We need the two lengthwise members of a small field robot's frame. Each joins two cross bars of 20 x 20 mm T-slot section, whose facing sides are 286 mm apart. At each joint an M5 x 30 screw comes through the cross bar on the member's centre line, and 16 mm of it stands out towards you.

Things hang on this member along its length: a battery tray and a wheel leg's screw near each end from below, a floor plate from above. They use M4 and M5 nuts for a 6 mm slot, and students will want to shift them. Expect under 50 N between the ends, plus jolts from rough soil. Top and bottom faces must lie flush with the cross bars. Dust and drips of spray reach it. Two are needed this year.

The member has to be flush with 20 mm bars and take slot nuts above and below, so I use the same 20 x 20 T-slot section in 6063-T6. For two pieces, sawn stock needs no tooling, and its anodised skin stands up to dust and drips.

The saw cuts it square to 286 mm, the full distance between the cross bars, so the end faces set the frame square when the screws draw up.

The section's core has a 4.2 mm hole, which is the tapping size of M5. I tap it from both ends, 18 mm deep. The screw reaches in 16 mm, so it clamps before it bottoms, and it holds over three diameters of thread in aluminium. No bracket is needed at the joint.

I drill nothing along the length. The slots take every nut where it is wanted, and it can be moved later.

The part in build123d (millimetres):

```python
"""Rail."""

from build123d import *

BAR, BAR_R, BAR_CORE, BAR_TAP = 20, 1.5, 4.2, 18
BAR_SLOT = [(3.1, 10), (3.1, 8.2), (5.5, 8.2), (5.5, 6.6), (2.8, 3.9)]
AXLE_X = 153
RAIL_L = 2 * AXLE_X - BAR
X = Vector(1, 0, 0)
CUT = Mode.SUBTRACT
ON_BASE = (Align.CENTER, Align.CENTER, Align.MIN)


def rods(d, starts, way, length, mode=Mode.ADD):
    """Cylinders that run one way from their starts."""
    with Locations(*[Plane(start, z_dir=way) for start in starts]):
        Cylinder(d / 2, length, align=ON_BASE, mode=mode)


def holes(d, starts, way, depth):
    rods(d, starts, way, depth, CUT)


def bar_outline():
    """The T-slot section as (y, z, corner radius)."""
    side = [(BAR / 2, BAR / 2, BAR_R), *[(a, b, 0) for a, b in BAR_SLOT], *[(-a, b, 0) for a, b in BAR_SLOT[::-1]]]
    return [(a * c - b * s, a * s + b * c, r) for c, s in ((1, 0), (0, 1), (-1, 0), (0, -1)) for a, b, r in side]


def t_slot_bar(start, end):
    with BuildSketch(Plane.YZ.offset(start)) as section:
        Polygon(*[p[:2] for p in bar_outline()], align=None)
        fillet(section.vertices().sort_by_distance((0, 0, 0))[-4:], BAR_R)
        Circle(BAR_CORE / 2, mode=CUT)
    extrude(section.sketch, end - start, dir=X)


length = RAIL_L

with BuildPart() as bar:
    t_slot_bar(0, length)
    holes(5, [(0, 0, 0)], X, BAR_TAP)
    holes(5, [(length, 0, 0)], -X, BAR_TAP)

result = bar.part
```
